This part is the rear cheek of the output planet carrier in a small robot joint. The output flange is the front cheek. Distances run rearward from the flange's rear face.

- Support the rear ends of four 4 mm planet pins, 90 degrees apart on a 13 mm radius. The pins end at 8.9 mm, with 0.4 mm end chamfers.
- Leave room for four planets, 14 mm across and 7 mm wide, each with a 0.2 mm washer and 0.05 mm of float on either side. They mesh with a ring gear outside and a sun inside.
- Clamp the output bearing's inner ring (bore 35 mm, outside 39.7 mm), whose rear face lies at 0.02 mm, just proud of the flange, against a 2.2 kN pull on the flange.
- Clear the ring gear's 38 mm tips, a turning 17 mm hub on the axis from 7.7 mm back, and a turning disc at 9.3 mm.
- At 42 Nm of output torque, each pin puts up to 404 N on this part.
- The flange may be drilled between the pins.
- Greased, indoors; 1,500 a year.

The cheek must hold the pins and reach forward between the planets to the flange. I make both in one piece of 7075-T6, turned to 37.4 mm, which clears the ring gear by 0.3 mm a side. An 18 mm bore clears the hub.

Four 14.8 mm pockets, 7.5 mm deep, take the planets and washers. They break through the rim and the bore, so the planets reach both gears. What remains is four posts on a 1.5 mm plate. The posts' ends overlap the bearing ring and, as it stands 0.02 mm proud of the flange, clamp it.

Each pin bears on 1.0 mm of the plate past its chamfer: 404 / (4 × 1.0) = about 100 MPa, which 7075 takes.

An M2.5 screw passes through each post, its head sunk 3 mm. Two posts also have reamed holes for 2 mm dowels at a radius of 11.2 mm. The dowels carry the cheek's 21 Nm, 940 N each, so the screws take only the clamping and the pull, 550 N each if it is centred.

The part is turned long, pocketed and bored on the spare length, then milled off.

The model, in CadQuery:

```python
"""Planet cage. The output planet carrier's rear cheek. Its four posts clamp the output bearing's inner ring, and two dowels carry its torque.
The flange's rear face, from which the brief measures, is at z = -6.5; the rear is toward -Z."""

import math
import cadquery as cq

edge = 0.2
slip = 0.02
drill_angle = 140
cross_w = 5
cross_z = -1.5
seat_z = cross_z - cross_w
module = 0.5
sun2_teeth = 26
planet2_teeth = 26
planet2_count = 4
planet2_w = 7
orbit2 = module * (sun2_teeth + planet2_teeth) / 2
pin_d = 4
washer_t = 0.2
end_float = 0.05
planet_gap = 2 * (washer_t + end_float)
key_d = 2
cage_d, cage_bore, cage_pocket_d, cage_plate_t = 37.4, 18, 14.8, 1.5
cage_floor_z = seat_z - planet2_w - planet_gap
cage_z = cage_floor_z - cage_plate_t
planet2_angles = [22.5 + k * 360 / planet2_count for k in range(planet2_count)]
cage_screw_angles = [a + 180 / planet2_count for a in planet2_angles]
cage_screw_r = 15
cage_clear = 2.7
cage_bore_d = 4.7
cage_head_z = -12.5
cage_dowel_r, cage_dowel_angles, dowel_drill, dowel_ream_l, dowel_drill_l = 11.2, cage_screw_angles[::2], 1.9, 3.3, 3.9


def around(r, angles):
    """Places on a circle."""
    return [(r * math.cos(math.radians(a)), r * math.sin(math.radians(a))) for a in angles]


def drill_point(d):
    return d / 2 / math.tan(math.radians(drill_angle / 2))


def blind_hole(d, length, drill_d, drill_l):
    """A tapped or reamed hole below z = 0, over its drilled hole and the drill's point."""
    corners = [(0, 0), (d / 2, 0), (d / 2, -length), (drill_d / 2, -length), (drill_d / 2, -drill_l), (0, -drill_l - drill_point(drill_d))]
    return cq.Workplane("XZ").polyline(corners).close().revolve(360, (0, 0, 0), (0, 1, 0)).val()


dowel_hole = blind_hole(key_d + slip, dowel_ream_l, dowel_drill, dowel_drill_l)

head_bores = (
    cq.Workplane("XY", origin=(0, 0, cage_z))
    .pushPoints(around(cage_screw_r, cage_screw_angles))
    .circle(cage_bore_d / 2)
    .extrude(cage_head_z - cage_z)
)

cage = (
    cq.Workplane("XY", origin=(0, 0, seat_z))
    .circle(cage_d / 2)
    .circle(cage_bore / 2)
    .extrude(cage_z - seat_z)
    .faces("|Z")
    .edges()
    .chamfer(edge)
    .pushPoints(around(orbit2, planet2_angles))
    .hole(cage_pocket_d, seat_z - cage_floor_z)
    .pushPoints(around(orbit2, planet2_angles))
    .hole(pin_d + slip)
    .pushPoints(around(cage_dowel_r, cage_dowel_angles))
    .cutEach(lambda loc: dowel_hole.moved(loc), True)
    .pushPoints(around(cage_screw_r, cage_screw_angles))
    .hole(cage_clear)
    .cut(head_bores)
)

result = cage
```
